An underwater vehicle hangs from its umbilical. The pull arrives at a pivot fork and must go on to four posts that stand up through the float. Design what joins fork and posts. Twelve a year.

Datum is the umbilical's axis. Below are the posts, 19.05 mm across, at (±50, ±50) mm, each with an M10 thread in its top. Above is the fork's round foot, 124 mm across and 12 thick, with four M8 screws coming down at (±45, ±21); they are 25 mm long. The umbilical, 17 mm across, passes down the middle and must not chafe. Round the plate is the float's hatch, 150 mm square about the same axis, with corners of 25 mm radius; the float is lowered over the plate.

Hoisting in a swell pulls upward with 6.9 kN. The place is splashed, dried and splashed again, and posts and fork are both 316 stainless.

Fork screws and posts are 29 mm apart across the plate, so half the pull bends it with 3430 × 29 = 100 N m. At the middle, less a 25 mm hole, a width of 115 mm at 12.7 mm thick gives 100 000/3090 = 32 MPa. That is a sixth of 316's yield.

The thickness is there for the threads. The fork's four M8 holes are tapped through, and 12.7 mm is 1.6 diameters, so no nuts are needed down in the float.

I stay with 316, like posts and fork. Aluminium between them would corrode first in the splash.

The plate is a 140 mm square from flat bar. Its corners have a 20 mm radius about the post holes, which keeps an even 14.5 mm of metal round each and leaves 5 mm to the hatch all round. Outline and holes are milled and drilled, then the plate is passivated. The umbilical's hole is countersunk to 28 mm across on both faces to take off the edges. With a countersink on top only, the edge underneath would stay square, only 4 mm from the umbilical, which can rub there too.

CAD program (build123d, mm):

```python
"""Lifting plate."""

from build123d import *

FLAT_BAR = 12.7
POST_AT = 50
LIFT_PLATE = 140
PITCH = {2: 0.4, 2.5: 0.45, 3: 0.5, 4: 0.7, 5: 0.8, 6: 1, 8: 1.25, 10: 1.5, 12: 1.75}
CLEAR = {2: 2.4, 2.5: 2.9, 3: 3.4, 4: 4.5, 5: 5.5, 6: 6.6, 8: 9, 10: 11}
UP = (0, 0, 1)
DOWN = (0, 0, -1)


def frame(at, z=UP, x=None):
    return Plane(origin=at, x_dir=x, z_dir=z).location


def plain(at, along, d, depth, **more):
    """A drilled hole; more: blind, ream, seat (a counterbore's diameter and depth), sink (a countersink's diameter)."""
    return dict(at=tuple(at), along=tuple(along), d=d, depth=depth, **more)


def clear(at, along, m, depth, **more):
    return plain(at, along, CLEAR[m], depth, **more)


def tapped(at, along, m, depth, blind=True, pitch=None):
    return plain(at, along, m, depth, blind=blind, pitch=pitch or PITCH[m])


def pilot(hole):
    """Diameter and full depth of the drill for a hole."""
    if "pitch" not in hole:
        return hole["d"], hole["depth"]
    return round(hole["d"] - hole["pitch"] + 0.001, 2 if hole["d"] <= 3 else 1), hole["depth"] + 2.5 * hole["pitch"] * hole["blind"]


def drill(holes):
    """Cuts holes into the part that is being built; a blind one ends in the drill's point."""
    tools = []
    for h in holes:
        (core, deep), r, lead = pilot(h), h["d"] / 2, 0.5
        mouth = [(r, -lead)]
        if "sink" in h:
            mouth = [(h["sink"] / 2, -lead), (h["sink"] / 2, 0), (r, h["sink"] / 2 - r)]
        if "seat" in h:
            mouth = [(h["seat"][0] / 2, -lead), (h["seat"][0] / 2, h["seat"][1]), (r, h["seat"][1])]
        end = [(core / 2, h["depth"]), (core / 2, deep)] if deep > h["depth"] else []
        points = [(0, -lead), *mouth, (r, h["depth"]), *end, (0, deep + 0.3 * core * h.get("blind", False))]
        tools.append(frame(h["at"], h["along"]) * Solid.revolve(Face(Wire.make_polygon([(a, 0, b) for a, b in points])), 360, Axis.Z))
    with Locations(Location()):
        add(tools, mode=Mode.SUBTRACT)


def shape(points, plane=Plane.XY):
    """A face through points (u, v) or (u, v, corner radius)."""
    with BuildSketch() as s:
        Polygon(*[p[:2] for p in points], align=None)
        for p in points:
            if len(p) > 2 and p[2]:
                fillet(s.vertices().sort_by_distance((p[0], p[1], 0))[0], p[2])
    return plane * s.sketch.faces()[0]


def box(x0, x1, y0, y1, r=0):
    return [(x0, y0, r), (x1, y0, r), (x1, y1, r), (x0, y1, r)]


def prism(points, z0, z1, mode=Mode.ADD):
    extrude(shape(points, Plane.XY.offset(z0)), z1 - z0, dir=UP, mode=mode)


CORNERS = [(1, -1), (1, 1), (-1, -1), (-1, 1)]              # fore or aft, starboard or port
POSTS = [(f * POST_AT, s * POST_AT) for f, s in CORNERS]
PLATE_POST_SCREWS = [clear((x, y, FLAT_BAR), DOWN, 10, FLAT_BAR) for x, y in POSTS]
FORK_FOOT = 12
FORK_SCREWS = [clear((f * 45, s * 21, FORK_FOOT), DOWN, 8, FORK_FOOT) for f, s in CORNERS]
LIFT_PLATE_HOLES = PLATE_POST_SCREWS + [tapped((*h["at"][:2], FLAT_BAR), DOWN, 8, FLAT_BAR, False) for h in FORK_SCREWS] + [plain((0, 0, FLAT_BAR), DOWN, 25, FLAT_BAR, sink=28),
                    plain((0, 0, 0), UP, 20, 5, sink=28)]       # countersinks the umbilical's hole from below; the tool's 20 mm tip runs free in it

with BuildPart() as p:
    prism(box(-LIFT_PLATE / 2, LIFT_PLATE / 2, -LIFT_PLATE / 2, LIFT_PLATE / 2, 20), 0, FLAT_BAR)
    drill(LIFT_PLATE_HOLES)

result = p.part
```
